Fixed 2 mm steel pins carry the gears of a small servo. Their upper ends need support in a glass-filled nylon cover.
- The cover's bore is 3.98 mm across and 1.5 mm deep from its seat face, with a chamfer of 0.2 mm at its mouth and 1.2 mm of plastic round it.
- The hardened pin ends 1.1 mm inside the seat face. It must slide in as the cover is lowered.
- A gear turns on the pin, and its end comes to 0.4 mm outside the seat face. It must not rub on the plastic.
- Side load on the pin's end: up to 125 N at stall, in either direction.
- Grease, -20 to 60 C.
- Each servo takes two, so 100,000 are made a year.

The pin reaches only 1.1 mm into the cover, and the chamfers at the bore's mouth and the pin's tip take 0.2 and 0.15 mm of that, so on bare plastic 125 N would give 125 / (2 x 0.75) = about 83 MPa. That is much for nylon under reversing load. A bush 4 mm across bears on 1.05 mm of the bore, between the chamfers, and spreads the same force to 125 / (4 x 1.05) = about 30 MPa in the cover.

Brass C360 turns quickly from bar, and seat and bore are cut in one holding, so they are concentric. The bore is 2.02 mm, a close slide on the pin, with a chamfer of 0.1 mm at its mouth to help the cover down. The body is 0.02 mm larger than its seat and 1.4 mm long, which leaves 0.1 mm at the bottom of the hole.

A flange 4.7 mm across and 0.3 mm thick stops the bush at the seat face. It also gives the gear a metal face to run against, with 0.1 mm of play.

CAD program (CadQuery, mm):

```python
"""Pin bush. z = 0 is the flange's face toward the gear; the cover's seat face is at z = 0.3, and the body goes up into the bore."""

import cadquery as cq

BUSH_BORE = 2.02
BREAK, PIN_MOUTH = 0.15, 0.1
BUSH_D = 4
BUSH_L = 1.4
BUSH_FLANGE = 4.7
BUSH_FLANGE_T = 0.3

bush = (
    cq.Workplane("XY")
    .circle(BUSH_FLANGE / 2)
    .extrude(BUSH_FLANGE_T)
    .faces(">Z")
    .workplane()
    .circle(BUSH_D / 2)
    .extrude(BUSH_L)
    .faces(">Z")
    .edges()
    .chamfer(BREAK)
)
bush = bush.faces(">Z").workplane().hole(BUSH_BORE)
bush = bush.edges("%CIRCLE").edges(cq.selectors.RadiusNthSelector(0)).chamfer(PIN_MOUTH)

result = bush
```
